The front of a camera pod closes an aluminium tube of 52 mm inner radius, with a flat 42 mm from its axis, and also holds the window, the camera and the wiper; the tube has 3.4 mm holes 8.6 mm behind its end, above and below, each turned 25 degrees from the upright away from the flat, for 2.9 mm tapping screws on sealing washers. Measured from that end, the 300 g camera is 50 mm wide, its base lies 30 mm below the axis with M3 threads 65 and 95 mm behind, and its 44 mm lens reaches 7 mm ahead, where a 2 mm mask and a 3 mm glass follow, the glass cut 79 mm wide from a 91 mm circle, and both with a notch 15.2 mm wide from the lower edge up round the wiper's spindle. An 8 mm wiper spindle runs 40 mm below the axis, driven by a servo whose ears seat 21.5 mm behind the end with screws 8.6 mm toward the flat's side and 19.2 mm away from it; rain must stay out, and 150 are needed a year.

One piece has to line up glass, lens and wiper, and its shape would need a costly mould with slides. At 150 a year I print it in PA12 powder, which needs no supports, then fill and paint it.

The face is 12 mm deep: 7 for the lens, 2 for the mask and 3 for the glass, each in its own step. Behind it a 12 mm spigot fits the tube with 0.3 mm of play and carries an O-ring groove ahead of the screws.

The camera sits on a shelf 3 mm thick. Bare, it could sag by up to a millimetre under 300 g, and the picture would shake. Two ribs, 4 mm thick and 32 mm high at the root, stand beside the camera and stiffen it.

The wiper's spindle runs in a boss 24 mm long, reamed to 8.1 mm because a printed bore is too rough for a seal. Printed at 8.1 mm, the bore would leave the reamer no sure stock to cut, so I draw it at 7.7 mm, which leaves 0.4. Two small posts take the servo's screws.

The model, in CadQuery:

```python
"""Camera bezel. y runs backward along the tube's axis, and the tube's end lies at y = -85; x points toward the flat, and z up."""

import math
import cadquery as cq

SIDES = (1, -1)
FAR = 900  # beyond every piece
CLEAR = {3: 3.4, 4: 4.5, 5: 5.5, 6: 6.6, 8: 9, 10: 11}
POD_R = 55
POD_FLAT = 47
POD_WALL = 3
POD_FLAT_WALL = 5
POD_FRONT = -85
SPIGOT_L = 12
BEZEL_L = 12
POD_GLAND = 2
POD_GROOVE = 3.2
POD_RING_Y = POD_FRONT + 3.6
SPIGOT_SCREW_Y = 8.6
SPIGOT_SCREW_ANGLE = 25
WINDOW_R, WINDOW_X, GLASS_T, MASK_T = 46, 40, 3, 2
WIPER_Z = -40
SERVO_Y = -61
SERVO_HOLES = (-19.2, 8.6)
WIPER_BOSS = 14.4
WIPER_BORE = 7.7  # as printed; it is reamed to 8.1
ZOOM_LOW, ZOOM_SCREWS_Y, ZOOM_RIB = -30, (-20, 10), (26, 30, 32)  # inner and outer face of the shelf's ribs, and their height at the root


def polar(radius, angle):
    """(x, z) about the pod's axis; the angle runs from the upright."""
    return radius * math.sin(math.radians(angle)), radius * math.cos(math.radians(angle))


def block(x0, x1, y0, y1, z0, z1):
    return (
        cq.Workplane("XY")
        .box(abs(x1 - x0), abs(y1 - y0), abs(z1 - z0))
        .translate(((x0 + x1) / 2, (y0 + y1) / 2, (z0 + z1) / 2))
    )


def across(y, x=0, z=0):
    """A workplane across the pod, facing forward."""
    return cq.Workplane("XZ", origin=(x, y, z))


def pod_section(radius, flat_x):
    """Seen along the pod; the flat lies at +x."""
    return (
        cq.Sketch()
        .circle(radius)
        .push([(flat_x - FAR / 2, 0)])
        .rect(FAR, FAR, mode="i")
        .reset()
        .vertices()
        .fillet(4)
        .reset()
    )


def pod_bore(inset=0):
    return pod_section(POD_R - POD_WALL - inset, POD_FLAT - POD_FLAT_WALL - inset)


def window(inset=0):
    return (
        cq.Sketch()
        .circle(WINDOW_R - inset)
        .rect(2 * (WINDOW_X - inset), FAR, mode="i")
        .vertices()
        .fillet(12 - inset)
        .reset()
    )


def pod_plug(length, edge):
    """What closes a tube's front end."""
    plug = (
        across(POD_FRONT)
        .placeSketch(pod_section(POD_R, POD_FLAT))
        .extrude(length)
        .faces("<Y")
        .edges()
        .fillet(edge)
    )
    spigot = across(POD_FRONT).placeSketch(pod_bore(0.3)).extrude(-SPIGOT_L)
    groove_end = across(POD_RING_Y + POD_GROOVE / 2)
    groove = (
        groove_end.placeSketch(pod_bore())
        .extrude(POD_GROOVE)
        .cut(across(POD_RING_Y + POD_GROOVE / 2).placeSketch(pod_bore(POD_GLAND)).extrude(POD_GROOVE))
    )
    return plug.union(spigot).cut(groove)


front = POD_FRONT - BEZEL_L

bezel = pod_plug(BEZEL_L, 2.5)
for inset, deep in ((0, GLASS_T), (3, GLASS_T + MASK_T), (5, FAR)):
    bezel = bezel.cut(across(front).placeSketch(window(inset)).extrude(-deep))

bezel = bezel.union(block(-30, 30, POD_FRONT + 4, 22, ZOOM_LOW - 3, ZOOM_LOW))  # the camera's shelf
inner, outer, high = ZOOM_RIB
for s in SIDES:  # its ribs, rooted in the spigot's wall
    rib = (
        cq.Workplane("YZ", origin=(min(s * inner, s * outer), 0, 0))
        .polyline([
            (POD_FRONT + 4, ZOOM_LOW),
            (22, ZOOM_LOW),
            (22, ZOOM_LOW + 3),
            (POD_FRONT + SPIGOT_L, ZOOM_LOW + high),
            (POD_FRONT + 4, ZOOM_LOW + high),
        ])
        .close()
        .extrude(outer - inner)
    )
    root = block(s * inner, s * (WINDOW_X - 4), POD_FRONT + 4, POD_FRONT + SPIGOT_L, ZOOM_LOW, ZOOM_LOW + high)
    bezel = bezel.union(rib).union(root)

# the wiper spindle's bearing
bezel = bezel.union(across(front, z=WIPER_Z).circle(WIPER_BOSS / 2).extrude(-(BEZEL_L + SPIGOT_L)))

for x in SERVO_HOLES:
    bezel = bezel.union(block(x - 2.3, x + 2.3, POD_FRONT + 4, SERVO_Y - 2.5, WIPER_Z - 3.5, ZOOM_LOW - 1))
    bezel = bezel.cut(across(SERVO_Y, x, WIPER_Z).circle(1.7 / 2).extrude(9))

bezel = bezel.cut(
    cq.Workplane("XY", origin=(0, 0, ZOOM_LOW))
    .pushPoints([(0, y) for y in ZOOM_SCREWS_Y])
    .circle(CLEAR[3] / 2)
    .extrude(-3)
)

bezel = bezel.cut(
    cq.Workplane("XY", origin=(0, front, WIPER_Z))
    .polyline([
        (0, 0),
        (WIPER_BORE / 2 + 0.8, 0),
        (WIPER_BORE / 2, 0.8),
        (WIPER_BORE / 2, BEZEL_L + SPIGOT_L + 5),
        (0, BEZEL_L + SPIGOT_L + 5),
    ])
    .close()
    .revolve(360, (0, 0, 0), (0, 1, 0))
)

# the spigot's screws, above and below
x, z = polar(1, SPIGOT_SCREW_ANGLE)
for s in SIDES:
    place = cq.Plane(
        origin=(-POD_R * x, POD_FRONT + SPIGOT_SCREW_Y, s * POD_R * z),
        xDir=(0, 1, 0),
        normal=(x, 0, -s * z),
    )
    bezel = bezel.cut(cq.Workplane(place).circle(2.3 / 2).extrude(9.7))

result = bezel
```
